- A cover and bearing seat over the drive of a vacuum capacitor.
- Datum: the floor it stands on, z = 0, in a round recess of 52.5 mm.
- Locating head on that floor: bronze, 27.05 js7, 5 mm high.
- Inside, a nut flange of 20 mm diameter has its top at z = 5.5. It rises 20 mm and must then be stopped by this part.
- Thrust ball bearing: 7 x 17 x 6 mm, its top face at z = 33. An M6 screw hangs from it and passes down through the part.
- Load on the bearing: 200 N downward, and about 800 N when a motor drives the nut against the upper stop. Up to 0.5 N·m must then pass to the bronze head.
- Above the recess it passes through a strap with a 50 mm opening.
- The space inside must breathe to the open air.
- 0 to 125 °C, indoor air; visible in use.
- 2,000 a year.

The cap holds the bearing and forms the upper stop, so its inner heights matter most. The room inside is 25 mm wide and 25.5 mm high, which stops the flange after 20 mm. A 1.5 mm web separates it from the bearing's seat, 17 mm wide and 6 mm deep.

With the balls on a circle of about 12 mm, the web's root sees at most 800 × 2.5 / (π × 17) = 37 N·mm per mm, or 100 MPa. Aluminium 6061-T6 yields at about 275 MPa, turns fast from bar and can be anodised for looks.

The mouth is 27 JS7 and 5.5 mm deep, a press fit on the bronze head. It is 0.03 to 0.07 mm tight when cold. Aluminium grows more than bronze, but at 125 °C at least 0.01 mm remains. The extra 0.5 mm of depth makes the cap stand on the floor, not on the head.

Outside it is 30 mm, tapering to 24.5 mm at the top. A 2 mm side hole lets the air in and out.

The part in FreeCAD (millimetres):

```python
"""Cap."""

import FreeCAD as App
import Part
from FreeCAD import Vector

EDGE = 0.3
SPIGOT_D, SPIGOT_DEPTH = 27, 5.5
VENT_W = 2
CAP_D, CAP_H, CAP_TOP_D, CAP_CHAMFER = 30, 33, 24.5, 4
CAP_BORE, CAP_WEB, CAP_HOLE, CAP_VENT_Z = 25, 1.5, 7, 8
BEARING_D = 17
BEARING_H = 6
CAP_ROOM = CAP_H - BEARING_H - CAP_WEB


def rims(part, *places):
    """The round edges at each (diameter, z)."""
    return [e for e in part.Edges if isinstance(e.Curve, Part.Circle) for d, z in places
            if abs(e.Curve.Radius - d / 2) < 1e-4 and abs(e.Curve.Center.z - z) < 1e-4]


cap = Part.makeCylinder(CAP_D / 2, CAP_H - CAP_CHAMFER)
cap = cap.fuse(Part.makeCone(CAP_D / 2, CAP_TOP_D / 2, CAP_CHAMFER,
                             Vector(0, 0, CAP_H - CAP_CHAMFER))).removeSplitter()
cap = cap.cut(Part.makeCylinder(CAP_HOLE / 2, CAP_H))
cap = cap.cut(Part.makeCylinder(BEARING_D / 2, BEARING_H, Vector(0, 0, CAP_H - BEARING_H)))
cap = cap.cut(Part.makeCylinder(CAP_BORE / 2, CAP_ROOM))
cap = cap.cut(Part.makeCylinder(SPIGOT_D / 2, SPIGOT_DEPTH))
cap = cap.makeChamfer(EDGE, rims(cap, (CAP_D, 0), (SPIGOT_D, 0), (BEARING_D, CAP_H)))
cap = cap.cut(Part.makeCylinder(VENT_W / 2, CAP_D, Vector(0, 0, CAP_VENT_Z), Vector(0, 1, 0)))  # vent

result = cap
Part.show(result)
```
